On each side of a prosthetic knee, a steel drive hub is pressed onto the shaft and into the knee's aluminium head. We need the piece that keeps it there.

Datum: the hub's outer face, on the shaft axis. The hub is 26 mm across, apart from its arms, and 4.8 mm thick. It rests against a shoulder on the shaft, and the head's face round it is level with the datum. The shaft ends 0.2 mm below the datum and has an M6 thread, 11.5 mm deep, in its end.

A snap-on plastic cap covers everything. Inside it there is 1.8 mm of height. Its legs come in to a radius of 16.1 mm, and on one side a wall comes in to 15.4 mm. Tightening torque is 3 N·m. The workshop must be able to take the piece out for service, after years of rain and fresh water.

Two per knee, so 6,000 a year.

With 1.8 mm under the cap, no standard screw head fits, so this is a special screw with a wide, flat head. The head is 1.6 mm thick and 30 mm across, which stays 1.1 mm inside the cap's legs and 0.4 mm inside its wall.

That width covers the 26 mm hub and laps 2 mm onto the knee's head between the hub's arms, so neither can creep outward. Because the shaft ends 0.2 mm short, the head clamps the hub against its shoulder and does not bottom on the shaft. The head rubs round the hub's hole, some 8 mm from the axis, and that takes up much of the torque: with a friction of 0.15, 3 N·m pulls with 3,000 / (0.16 + 0.46 + 0.15 × 8), or about 1.6 kN.

The shank is 10 mm long, with a 2 mm relief under the head so that it seats flat. A hexagon socket would have to reach down into the 4.6 mm neck and weaken it; instead, two 3 mm holes, 20 mm apart, take a pin spanner.

Stainless 316 resists the water, but soft bar, with a yield of 200 MPa, is too weak here. The head's rim beyond the hub's hole helps to keep it flat, but the neck would still dish it at about 2.1 × 2π × 200 × 1.6² / 4, or 1.7 kN, and with a friction of only 0.1 the screw pulls with 2.4 kN. The screw is therefore turned from cold-drawn 316 bar with a yield of at least 350 MPa, whose head holds about 3 kN. The order for the bar must name that yield, because 316 of this thickness is also sold soft. The holes are drilled in a jig.

CAD program (CadQuery, mm):

```python
"""Axle screw, turned from cold-drawn 316 bar with a yield of at least 350 MPa."""

import cadquery as cq

LEAD = 0.4  # chamfer round the head's outer edge
RELIEF = 2
AXLE_THREAD, AXLE_L, AXLE_HEAD_D, AXLE_HEAD_T = 6, 10, 30, 1.6
AXLE_PIN_R = 10


def half_section(*points):
    """The half section (radius, z) of a turned piece."""
    return cq.Workplane("XZ").polyline(points).close()


r, head = AXLE_THREAD / 2, AXLE_HEAD_D / 2
screw = (
    half_section((0, -AXLE_L), (r - 0.7, -AXLE_L), (r, 0.7 - AXLE_L), (r, -RELIEF), (r - 0.7, -RELIEF), (r - 0.7, 0), (head, 0),
                 (head, AXLE_HEAD_T - LEAD), (head - LEAD, AXLE_HEAD_T), (0, AXLE_HEAD_T))
    .revolve(360, (0, 0), (0, 1))
    .copyWorkplane(cq.Workplane("XY", origin=(0, 0, AXLE_HEAD_T)))
    .polarArray(AXLE_PIN_R, 90, 360, 2)
    .hole(2 * 1.5)
)

result = screw
```
